This piece holds a docking grapple to its port with 14.8 kN. It goes in through the port's opening, turns 60° and is drawn back.

Set z = 0 at the back of the port's lip, where it bears when shut, and z positive toward the grapple.

- Port: the opening is a 48 mm circle with three slots, 24 wide, out to radius 44. Behind the lip is a 110 mm cavity, 21 deep.
- Motion: 9 mm forward from shut; the 60° turn happens in the outer 5.
- Guide: a collar with a 25.04 bore, from z = 21 to 53.
- Nut: M16 × 2, from z = 52 to 78. It turns but doesn't travel, and must keep at least 10 mm of thread at full stroke. The latch may be drawn 2 mm beyond z = 0.
- An 8 mm cross pin at z = 40.5 turns the latch by a cam. When shut, the pin lies square to one of the port's slots.

Greased, but sand can reach the front. We need eight a year.

The opening's three slots call for three hooks that fit them and then lie between them. I turn the piece in one from 42CrMo4, with a round head, and mill the hooks out of the head; a joint between stem and head would sit in the full 14.8 kN.

The hooks are 20 wide and reach radius 42, so they pass with 2 mm of play. They are 8 thick: at 9 mm of stroke they still stand 4 mm off the cavity's end. Each takes 4.9 kN about 11 mm outside the hub, 54 N m on a 20 × 8 section, or 254 MPa. That is why it isn't mild steel. A 3 mm fillet joins head and stem.

The stem is 24.96 for the collar, with a reamed 8 mm cross hole. At z = 47 it steps down to M16, 5 mm short of the nut, so overdraw is free. The thread ends at z = 74: 22 mm in the nut when shut, 13 when out.

CAD program (build123d, mm):

```python
"""Latch. Three hooks that pass the port's lip, turn behind it and are drawn back onto it by the thread on their stem.
The back of the lip, z = 0 in the brief, lies on z = -214 here; z points the same way"""

from math import hypot
from build123d import *

SLIP = 0.04  # taken off a spigot that slides in or is bonded
PORT_LIP = -214
HOOK_R = 42
HOOK_HUB_R = 22
HOOK_WIDTH = 20
HOOK_T = 8
LATCH_D = 25
LATCH_SHOULDER = -167
LATCH_END = -140
DRAW_SCREW = 16
CROSS_PIN_D = 8
CROSS_PIN_Z = -173.5
DOWN = (Align.CENTER, Align.CENTER, Align.MAX)


def radial(radius, z, count, start=0):
    """Places round a barrel, looking outward."""
    return [Rot(0, 0, start + 360 * k / count) * Pos(radius, 0, z) * Rot(0, 90, 0) for k in range(count)]


def outline(*corners, plane=Plane.XY):
    """A face through corners (x, y), or (x, y, radius) where they are rounded."""
    area = sum(a[0] * b[1] - a[1] * b[0] for a, b in zip(corners, corners[1:] + corners[:1]))
    with BuildSketch(plane) as sketch:
        Polygon(*[corner[:2] for corner in corners][::1 if area > 0 else -1], align=None)
        for x, y, radius in (corner for corner in corners if len(corner) == 3):
            fillet(sketch.vertices().sort_by_distance((x, y, 0))[0], radius)
    return sketch.sketch


def turned(*corners):
    """Half the section of a round piece, through (diameter, z), or (diameter, z, chamfer)."""
    flat, points = [Vector(corner[0] / 2, corner[1]) for corner in corners], []
    for k, corner in enumerate(corners):
        sides = (flat[k - 1], flat[(k + 1) % len(flat)])
        points += [flat[k] + (side - flat[k]).normalized() * corner[2] for side in sides] if len(corner) == 3 else [flat[k]]
    return outline(*[(point.X, point.Y) for point in points], plane=Plane.XZ)


def drill(places, diameter, depth):
    with Locations(*places):
        Cylinder(diameter / 2, depth, align=DOWN, mode=Mode.SUBTRACT)


def hooks(play, turn, z):
    with BuildSketch(Plane.XY.offset(z)) as sketch:
        Circle(HOOK_HUB_R + play)
        with PolarLocations(HOOK_R / 2, 3, turn):
            RectangleRounded(HOOK_R + 2 * play, HOOK_WIDTH + 2 * play, 5 + play)
        fillet([v for v in sketch.vertices() if abs(hypot(v.X, v.Y) - HOOK_HUB_R - play) < 0.01 and abs(v.Y) > 0.01], 6 - play)
    return sketch.sketch


with BuildPart() as part:
    extrude(hooks(0, 0, PORT_LIP), -HOOK_T)
    revolve(turned((0, PORT_LIP), (LATCH_D - SLIP, PORT_LIP), (LATCH_D - SLIP, LATCH_SHOULDER, 0.8), (DRAW_SCREW, LATCH_SHOULDER), (DRAW_SCREW, LATCH_END, 1.2),
                   (0, LATCH_END)), Axis.Z)
    fillet(part.edges().filter_by(GeomType.CIRCLE).sort_by_distance((LATCH_D / 2, 0, PORT_LIP))[0], 3)
    drill(radial(LATCH_D / 2, CROSS_PIN_Z, 1, 90), CROSS_PIN_D, LATCH_D)

result = part.part
```
